Four of these hold a servo motor together lengthwise, 24,000 a year. Each passes from the rear through a shield flange 7.5 mm thick and a housing 98 mm long, both aluminium with 4.5 mm holes. It then enters an M4 thread in the cast aluminium front shield, 7.7 mm deep with the drill going on to 9 mm.

At the rear, a round wall rises 3.8 mm from the screw's axis, so the tool must come straight from behind.

The four stand 41.5 mm from the motor's axis. By friction, the joints must pass 5.7 N m of motor torque, reversing. The motor warms by up to 80 K, and the aluminium grows by 11.5 µm per metre and kelvin more than steel does. The clamping must survive that cycle for life.

The torque asks little: 5.7 / 0.0415 = 137 N of friction over all four. Heat asks more. The aluminium stretches the screw by 11.5 × 10⁻⁶ × 80, which adds up to 190 MPa to the tightening stress. So I use 23MnB4, hardened and tempered to class 10.9.

It is headed in two blows from wire and its thread is rolled. The shank stays at 3.55 mm, the size from which the thread is rolled, so it needs no turning and stretches evenly along its length.

Under the head it is 112 mm long. The parts take 105.5 mm, which leaves 6.5 mm in the aluminium thread, 1.6 diameters, without touching the bottom. The thread is 14 mm long.

The head is 7 mm across and clears the wall by 0.3 mm. It is 4 mm high, with a 3 mm hexagon socket for a key from behind.

CAD program (FreeCAD, mm):

```python
"""Tie screw, thread lock."""

import math

import FreeCAD as App
import Part
from FreeCAD import Vector

M4_TAP = (4, 0.7, 7.7, 9)
TIE_L = 112
TIE_SHANK, TIE_THREAD, TIE_HEAD_D, TIE_HEAD_H, TIE_KEY = 3.55, 14, 7, 4, 3


def section(points):
    """The half section of a round piece through (r, z), to be revolved."""
    corners = [Vector(r, 0, z) for r, z in points]
    return Part.Face(Part.makePolygon(corners + corners[:1]))


TIE_HEAD = [(0, TIE_HEAD_H), (TIE_HEAD_D / 2 - 0.4, TIE_HEAD_H), (TIE_HEAD_D / 2, TIE_HEAD_H - 0.4), (TIE_HEAD_D / 2, 0), (TIE_SHANK / 2 + 0.2, 0), (TIE_SHANK / 2, -0.2)]

major, run_out = M4_TAP[0] / 2, TIE_THREAD - TIE_L
profile = section([*TIE_HEAD, (TIE_SHANK / 2, run_out), (major, run_out), (major, -TIE_L), (0, -TIE_L)])
screw = profile.revolve(Vector(0, 0, 0), Vector(0, 0, 1), 360)

key_radius = TIE_KEY / 2 / math.cos(math.pi / 6)
corners = [
    Vector(key_radius * math.cos(i * math.pi / 3), key_radius * math.sin(i * math.pi / 3), TIE_HEAD_H)
    for i in range(6)
]
key = Part.Face(Part.makePolygon(corners + corners[:1])).extrude(Vector(0, 0, -TIE_HEAD_H / 2))

result = screw.cut(key)
Part.show(result)
```
